- Closes a square blade frame and keeps 14 crossed blades in their slots.
- Datum: the clamping face of the blade holder, at its centre.
- Holder: a block 128.4 mm square with 3° taper, 10.5 mm high, on a flange 133 mm square; window 97 mm square.
- Blade tabs lie flush with the datum face. The sharp edges rise 2 mm above it, inside the window.
- Two M8 studs pass through, 80 mm from the centre on one diagonal. Two M3 threads in the holder lie 80 mm out on the other.
- The cover's outer face is clamped flat against a cast stand.
- A pusher 92 mm square passes through.
- Cutting force acts away from the cover.
- Juice must not collect inside. Washed by hand.
- 20,000 a year.

The cover only has to hold the tabs down, as the cut presses them the other way. It is a thin cap, die cast in aluminium A380 and powder coated to suit food and washing.

Its face is 2.5 mm thick. With the edges 2 mm above the datum, they end 0.5 mm below the outer surface, so the frame can be laid on a table without blunting them.

Only the face may seat, or the tabs would be loose. The rim therefore ends 0.3 mm short of the holder's flange, and the walls, about 2 mm thick, stand 0.3 mm off the block. The block fills the cap but for this gap. Juice creeps into it through the seam and past the tabs, and so thin a gap doesn't drain, so the closed frame doesn't meet the need. The cover must come off for washing, by its two M3 screws, and with cut-resistant gloves on, as the edges then stand bare 2 mm above the block and the blades, no longer held down, fall out if it is tipped.

The outside is 133 mm square, level with the flange. The window is 97.2 mm, so it doesn't step into the potato's path. The stud holes are 8.5 mm. The M3 holes are countersunk to 7 mm, which keeps the screw heads below the face that meets the stand.

CAD program (CadQuery, mm):

```python
"""Cover frame."""

from math import sqrt
import cadquery as cq

ROD_X = 80
DRAFT = 3
WINDOW = 97
WINDOW_R = 2
FRAME = 133
FRAME_R = 9
COVER_T = 13
SEAM = 0.3
FRAME_DRAFT = 2
COVER_FACE = 2.5
COVER_WALL = 2
COVER_SINK_D = 7
STUD_HOLE_D = 8.5
CLEAR = {3: 3.4, 5: 5.5}
CORNER = ROD_X / sqrt(2)
STUD_CORNERS, SCREW_CORNERS = [(CORNER, -CORNER), (-CORNER, CORNER)], [(CORNER, CORNER), (-CORNER, -CORNER)]


def rounded_square(side, radius):
    return cq.Sketch().rect(side, side).vertices().fillet(radius)


def cast_cover():
    """A cap on its rim at z = 0, z toward the pusher; the datum, the holder's clamping face, is at z = 10.2."""
    height = COVER_T - SEAM
    hollow = (
        cq.Workplane("XY")
        .placeSketch(rounded_square(FRAME - 2 * COVER_WALL, FRAME_R - COVER_WALL))
        .extrude(height - COVER_FACE, taper=DRAFT)
        .faces(">Z")
        .edges()
        .fillet(1)
    )
    return (
        cq.Workplane("XY")
        .placeSketch(rounded_square(FRAME, FRAME_R))
        .extrude(height, taper=FRAME_DRAFT)
        .faces(">Z")
        .edges()
        .fillet(1.2)
        .cut(hollow)
        .copyWorkplane(cq.Workplane("XY", origin=(0, 0, height)))
        .placeSketch(rounded_square(WINDOW + 0.2, WINDOW_R))
        .cutBlind(-COVER_FACE, taper=FRAME_DRAFT)
    )


result = (
    cast_cover()
    .copyWorkplane(cq.Workplane("XY", origin=(0, 0, COVER_T - SEAM)))
    .pushPoints(STUD_CORNERS)
    .hole(STUD_HOLE_D)
    .copyWorkplane(cq.Workplane("XY", origin=(0, 0, COVER_T - SEAM)))
    .pushPoints(SCREW_CORNERS)
    .cskHole(CLEAR[3], COVER_SINK_D, 90)
)
```
